Our gear honing machine weighs 5.3 t and hangs from four brackets on its bed. I need the arm for the two front ones, 50 a year.

Measure from the bed's vertical face and the bracket's centre line.

- Foot plate: 100 mm wide and 168 mm high, S355, with its outer face at 25 mm. Four screw heads, 24 mm across, stand on it, 30 mm to each side and 64 mm above and below the centre.
- Head plate: 88 mm wide and 96 mm high, S355, with its inner face at 215 mm.
- Load: the sling pulls upward at 253.5 mm. Two brackets may have to carry the whole machine, so allow 5,300 × 9.81 / 2 = 26 kN on each.

The right-hand arm also serves as a peg for four spare toothed belts, which take 130 mm of its length. Honing oil may drip on it.

With the head plate at 215 mm, the arm would be too short for an upright sling. Above the arms, the machine's hood and doors stand out 350 mm from the bed's face, 96 mm beyond a sling at 253.5 mm, so the sling would press on them. I have therefore made the arm 130 mm longer, 320 mm in all, and ask the head plate's designer to set its inner face at 345 mm. That brings the sling to 383.5 mm, where one 37 mm wide clears the hood by 15 mm.

This is a short cantilever, and bending at the foot plate decides its section. The lever is 383.5 − 25 = 358.5 mm, so the moment is 26 kN × 0.3585 m = 9.3 kN m.

I saw 320 mm from an I-beam welded up from S355 flats, since no rolled one has this section, and weld it between the two plates, which are the same steel. It needs no other machining.

The section stands upright: 86 mm high and 70 mm wide, with 20 mm flanges and a 14 mm web. Its modulus is (70 × 86³ − 56 × 46³) / (12 × 43) = 75,700 mm³, which gives 123 MPa, little more than a third of the yield strength. A solid bar of the same outline would be only 14% stronger in bending, with 75% more metal.

The height leaves 9 mm between the arm and the screw heads above and below it, for the weld. At the head plate, ledges of 9 mm at the sides and 5 mm above and below take the weld. The belts hang over the top flange.

The model, in FreeCAD:

```python
"""The lifting bracket's arm. z = 0 is the bed's face, z points away from it, and y points up."""

import FreeCAD as App
import Part
from FreeCAD import Vector

SIDES = (-1, 1)
BRACKET_ARM = 70
BRACKET_TOP = 43
BRACKET_FOOT = (100, 168, 25)
BRACKET_WEB = 14
BRACKET_REACH, BRACKET_FLANGE = 345, 20  # the reach keeps an upright sling clear of the hood and doors


def both(half, middle=0):
    return middle - half, middle + half


def block(xs, ys, zs):
    """A box between three pairs of faces."""
    corner = Vector(min(xs), min(ys), min(zs))
    return Part.makeBox(abs(xs[1] - xs[0]), abs(ys[1] - ys[0]), abs(zs[1] - zs[0]), corner)


reach = BRACKET_REACH

arm = block(both(BRACKET_ARM / 2), both(BRACKET_TOP), (BRACKET_FOOT[2], reach))
for side in SIDES:
    arm = arm.cut(block((side * BRACKET_WEB / 2, side * BRACKET_ARM / 2), both(BRACKET_TOP - BRACKET_FLANGE), (BRACKET_FOOT[2], reach)))

result = arm.removeSplitter()
Part.show(result)
```
